A control cabinet hangs behind a robot's pedestal. Its upper edge is screwed flat to a beam, but lower down the pedestal's side lies 10 mm further forward than the beam. Two M8 screws cross that gap, and each needs something to clamp against.

Measured from the pedestal's outer face, the back of the cabinet is at 10 mm. The cabinet's wall is 2 mm sheet steel, powder-coated, and the pedestal's side is 10 mm steel plate, painted too. The screw passes through the middle of your part and may pull with up to 17 kN. There is at least 15 mm of free room round its axis. The carriage above starts and stops hard all day, so the joint must not settle. The hall has oil mist. 800 a year.

This is a sleeve in pure compression, so it is turned from bright S235 bar, bored and parted off, then zinc-plated.

Its length is the gap, 10 mm. The 9 mm bore clears the M8 screw. The outside is 20 mm, which leaves a 5.5 mm wall. With 0.3 mm chamfers on the outer edges, each end bears on (19.4² - 9²) x π / 4 = 232 mm². At 17 kN that is 73 MPa, low enough for mild steel and for the 2 mm cabinet wall, so neither is crushed. The chamfers also take off the sharp rims.

The sleeve and the screw's head need bare steel to bear on, because on paint the joint would settle. At 17 kN the screw stretches over its 12 mm grip by only 17,000 N x 12 mm / (36.6 mm² x 205,000 MPa) = 0.027 mm. A powder coat is some 0.06 to 0.08 mm thick on each face, so its creep could take most of the screw's pull away. The designers of the cabinet and the pedestal are therefore asked to mask a 22 mm circle round each of the two screw holes before painting, on both faces of the cabinet's wall and on the pedestal's outer face. That leaves 1 mm all round the sleeve.

Bare steel faces and the thread still bed in by about 0.01 mm in all, but only once, soon after the screw is first tightened. The screw's head and its engaged thread give like another 8 mm of grip, so the whole stretch is 0.027 mm x 20 / 12 = 0.045 mm. The screw keeps (0.045 - 0.01) / 0.045 = 78% of its pull, or about 13 kN.

Both ends are alike, so it can't be fitted the wrong way round.

The part in CadQuery (millimetres):

```python
"""Cabinet spacer."""

import cadquery as cq

SPACER_CHAMFER = 0.3
FOOT_W = 180
BEAM_W = 200
CABINET_Y = (BEAM_W / 2, 312)
THREADS = {3: (0.5, 3.4, 6.5, 2.5), 4: (0.7, 4.5, 8, 3), 5: (0.8, 5.5, 10, 4), 6: (1, 6.6, 11, 5), 8: (1.25, 9, 15, 6), 12: (1.75, 13.5, 20, 10)}


def spacer(outside, bore_d, length):
    return (
        cq.Workplane("XY")
        .circle(outside / 2)
        .extrude(length)
        .edges("%CIRCLE")
        .chamfer(SPACER_CHAMFER)
        .cut(cq.Workplane("XY").circle(bore_d / 2).extrude(length))
    )


def make_cabinet_spacer():
    return spacer(20, THREADS[8][1], CABINET_Y[0] - FOOT_W / 2)  # its seats on the cabinet and the pedestal must be masked before painting, 22 wide


result = make_cabinet_spacer()
```
